A robot's forearm has an open belt room on each side. Each needs a lid; 600 a year in all.

- Datum: the wrist axis and the room's milled rim, x toward the wrist, in mm.
- The rim is 17 wide. Its outside wraps a circle of radius 113 at the datum and two of radius 100 at x = −478, z = ±29. Both rooms have this same outline.
- Twelve M5 threads, 13 deep, in aluminium, at x / ±z: 90/52, −44/105.5, −172/109.8, −300/114, −428/118.3 and −558.3/71.7.
- A rubber gasket, 0.8 thick when closed, lies on the rim.
- Pulleys and shaft ends stand 26 above the rim.
- Dust, splashing water and knocks from crates. The lid comes off for belt changes.
- It rides at the end of a long arm, so weight counts.

Knocks rule out thin plastic, and weight at the end of the arm rules out iron. I cast the cover in A356 aluminium, in sand. At 600 a year a die would not pay.

The outline is the same above and below the middle line, so one casting fits both sides of the forearm. It is 34 mm high with a 5 mm top. That leaves 29 mm inside, and with the gasket the pulleys clear by 3.8 mm. The outside drafts 4° and its edge is rounded 18 mm, so crates slide off.

A 17 mm rim matches the forearm's and is faced flat for the gasket. The screw heads sit in counterbores 14 mm above the rim. M5 × 25 screws then have 10 mm in the aluminium, twice their diameter, and the heads are out of harm's way.

The part in CadQuery (millimetres):

```python
"""Side cover. The wrist axis is at x = 1580 and the cover's faced rim at z = 0, with z outward; the z given for the rim and its threads is y here."""

import math
import cadquery as cq


def polar(radius, angle, x=0, y=0):
    return (x + radius * math.cos(math.radians(angle)), y + radius * math.sin(math.radians(angle)))


FOREARM_LENGTH = 1580
STOCK = 3
CLEAR = {3: 3.4, 4: 4.5, 5: 5.5, 6: 6.6, 8: 9, 10: 11, 12: 13.5, 16: 17.5}
RIM_WIDTH = 17
COVER_REAR, COVER_REAR_R, COVER_HALF, COVER_NOSE_R, COVER_HEIGHT, COVER_WALL = 1002, 100, 129, 113, 34, 5
COVER_SLOPE = (COVER_HALF - COVER_NOSE_R) / (FOREARM_LENGTH - COVER_REAR - COVER_REAR_R)
COVER_SPOTS = [(x, s * z) for s in (-1, 1) for x, z in [
    polar(COVER_REAR_R - 9, 152, COVER_REAR + COVER_REAR_R, COVER_HALF - COVER_REAR_R), polar(COVER_NOSE_R - 9, 30, FOREARM_LENGTH),
    *[(x, COVER_NOSE_R - 9 + (FOREARM_LENGTH - x) * COVER_SLOPE) for x in range(COVER_REAR + 150, FOREARM_LENGTH, 128)]]]
COVER_SCREW_SEAT = 14


def band_outline(circles):
    """The outline of a band laid round circles (x, y, radius), which are listed anticlockwise."""
    pairs = list(zip(circles, circles[1:] + circles[:1]))
    normals = [math.degrees(math.atan2(b[1] - a[1], b[0] - a[0]) - math.acos((a[2] - b[2]) / math.dist(a[:2], b[:2]))) for a, b in pairs]
    band = cq.Workplane("XY")
    for k, (x, y, r) in enumerate(circles):
        sweep_angle = (normals[k] - normals[k - 1]) % 360
        start, middle, end = [polar(r, normals[k - 1] + sweep_angle * t, x, y) for t in (0, 0.5, 1)]
        band = band.lineTo(*start) if k else band.moveTo(*start)
        band = band.threePointArc(middle, end)
    return band.close()


def cover_outline(inset=0):
    x, z = COVER_REAR + COVER_REAR_R, COVER_HALF - COVER_REAR_R
    return band_outline([(FOREARM_LENGTH, 0, COVER_NOSE_R - inset), (x, z, COVER_REAR_R - inset), (x, -z, COVER_REAR_R - inset)])


# The outlines are given at the cast rim, STOCK below the faced one, and draw in with the draft
room = (
    cover_outline(RIM_WIDTH + STOCK * math.tan(math.radians(3)))
    .extrude(COVER_HEIGHT - COVER_WALL, taper=3)
    .faces(">Z").edges().fillet(6)
)

cover = (
    cover_outline(STOCK * math.tan(math.radians(4)))
    .extrude(COVER_HEIGHT, taper=4)
    .faces(">Z").edges().fillet(18)
    .cut(room)
    .faces(">Z").workplane(origin=(0, 0, 0))
    .pushPoints(COVER_SPOTS)
    .cboreHole(CLEAR[5], 10, COVER_HEIGHT - COVER_SCREW_SEAT)
)

result = cover
```
